- Joins a flat elevator plate to its round pivot stock, outside the hull of an underwater vehicle.
- Datum: vehicle centre line, measured outward along the stock.
- Stock: 20 mm f7, ends at 322, with a 5 mm cross hole at 296, square to the plate.
- Plate: 6 mm thick, in the plane of the stock's axis, starts at 331. Holes for M6 at 360, 421 and 482.
- A separate half-round bar lies on the plate's other face; M6 × 30 screws come through it and reach 15 mm past the axis.
- Inboard, a bearing flange ends at 269. The hull's opening, at about 288, is 50 mm across.
- A thruster duct stands 35 mm ahead of the axis from 499 outward.
- Load: 250 N square to the plate at 540, and 15 N·m about the axis. Swings 25 degrees each way.
- Sea water; 2 a year. Stock and screws are 316 stainless steel; the plate carries a zinc anode.

Two shapes meet here: a round socket inboard and a flat seat outboard. One turned bar of 6061-T6 gives both. It is 46 mm across, which leaves 2 mm all round in the hull's opening, and runs from 269.5 to 512.

The socket is 20 mm and ends at 323, so the stock stops 1 mm short. A 5 mm pin, tight in the carrier, carries the torque: 15 N·m/20 mm = 750 N, or 38 MPa in the pin.

From 330 outward, half the bar is milled away to 3 mm below the axis, which centres the 6 mm plate. Where the flat starts, the load bends it with 250 N × 210 mm = 53 N·m. Even without help from the bar opposite, the remaining segment sees 53,000/1,670 = 32 MPa.

Three M6 threads, 13.5 mm deep, take the clamp screws. The outer edge is chamfered 2 mm. Hard anodising and paint follow, with the socket, the pin's hole and the threads masked: a hard coat of 50 µm would narrow the socket by 0.05 mm, and the f7 stock has only 0.02 to 0.04 mm of play in it. Bare aluminium on stainless steel corrodes in sea water unless the plate's zinc protects it, so the flat is masked round the threads too, and the plate round its holes: there the screws press metal on metal.

CAD program (build123d, mm):

```python
"""Elevator carrier."""

from collections import namedtuple
from build123d import *

PORT_THREAD = 12.7
POWER_THREAD = 19.05
ELEVATOR_T = 6
CARRIER_R, CARRIER_Z, CARRIER_FLAT_Z, CLAMP_SCREWS_Z = 23, (269.5, 512), 330, (360, 421, 482)
STOCK_D = 20
STOCK_Z = (94, 322)
CARRIER_PIN_Z = 296
PITCH = {3: 0.5, 4: 0.7, 5: 0.8, 6: 1, 8: 1.25, 10: 1.5, 12: 1.5, PORT_THREAD: 1.27, 16: 2, POWER_THREAD: 1.5875}
PIN_GRIP = 0.03
Bore = namedtuple("Bore", "place d depth tap thread pitch sink reamed", defaults=(0, 0, 0, 0, False))


def spot(at, out):
    """A place on a face, with z pointing out of it."""
    return Location(Plane(at, z_dir=out))


def lift(z):
    return Pos(0, 0, z)


def plain(places, d, depth, under=0, reamed=False):
    return [Bore(p * lift(-under), d, depth, reamed=reamed) for p in places]


def tapped(places, size, thread, under=0, pitch=None, through=0):
    """Tapped holes that start so far under the places; through: the wall that they pass."""
    pitch = pitch or PITCH[size]
    thread = thread or through + 2.5 * pitch
    steps = 20 if size - pitch <= 13 else 4  # stock drills to the millimetre
    return [Bore(p * lift(-under), round((size - pitch) * steps) / steps, max(thread + 2.5 * pitch, through + 1), size, thread, pitch) for p in places]


def drill(bores, lofted=False):
    """Cuts the holes, with their threads, countersinks and drill points, from the part being built. Lofted faces are cut with spline tools."""
    tools = []
    for b in bores:
        r = b.d / 2
        mouth = [(b.sink / 2 + 1, 1), (r, r - b.sink / 2)] if b.sink else [(b.tap / 2, 1), (b.tap / 2, -b.thread), (r, -b.thread)] if b.tap else [(r, 1)]
        section = Face(Wire.make_polygon([(x, 0, z) for x, z in [(0, 1), *mouth, (r, -b.depth), (0, -b.depth - 0.6 * r)]]))
        tools.append(Solid.revolve(section, 360, Axis.Z).moved(b.place))
    add([tool.transform_geometry(Matrix()) for tool in tools] if lofted else tools, mode=Mode.SUBTRACT)


def outline(points, plane=Plane.XZ):
    """A closed sketch through the points; a third number chamfers that corner, or rounds it if negative."""
    with BuildSketch() as sketch:
        Polygon(*[p[:2] for p in points], align=None)
        for x, y, size in (p for p in points if len(p) > 2):
            corner = sketch.vertices().sort_by_distance((x, y, 0))[0]
            chamfer(corner, size) if size > 0 else fillet(corner, -size)
    return plane * sketch.sketch


CLAMP_SCREWS = [spot((CARRIER_R - 8, 0, z), (1, 0, 0)) for z in CLAMP_SCREWS_Z]


def cross_hole(z, radius, d):
    return plain([spot((radius, 0, z), (1, 0, 0))], d, 2 * radius + 1, reamed=True)


CARRIER_BORES = cross_hole(CARRIER_PIN_Z, CARRIER_R, 5 - PIN_GRIP) + tapped(CLAMP_SCREWS, 6, 13.5, CARRIER_R - 8 + ELEVATOR_T / 2)

with BuildPart() as part:
    revolve(outline([(STOCK_D / 2, CARRIER_Z[0], 0.5), (CARRIER_R, CARRIER_Z[0], 1), (CARRIER_R, CARRIER_Z[1], 2), (0, CARRIER_Z[1]), (0, STOCK_Z[1] + 1), (STOCK_D / 2, STOCK_Z[1] + 1)]), Axis.Z)
    with Locations((-ELEVATOR_T / 2, 0, CARRIER_FLAT_Z)):
        Box(2 * CARRIER_R, 4 * CARRIER_R, CARRIER_Z[1], align=(Align.MIN, Align.CENTER, Align.MIN), mode=Mode.SUBTRACT)
    drill(CARRIER_BORES)

result = part.part
```
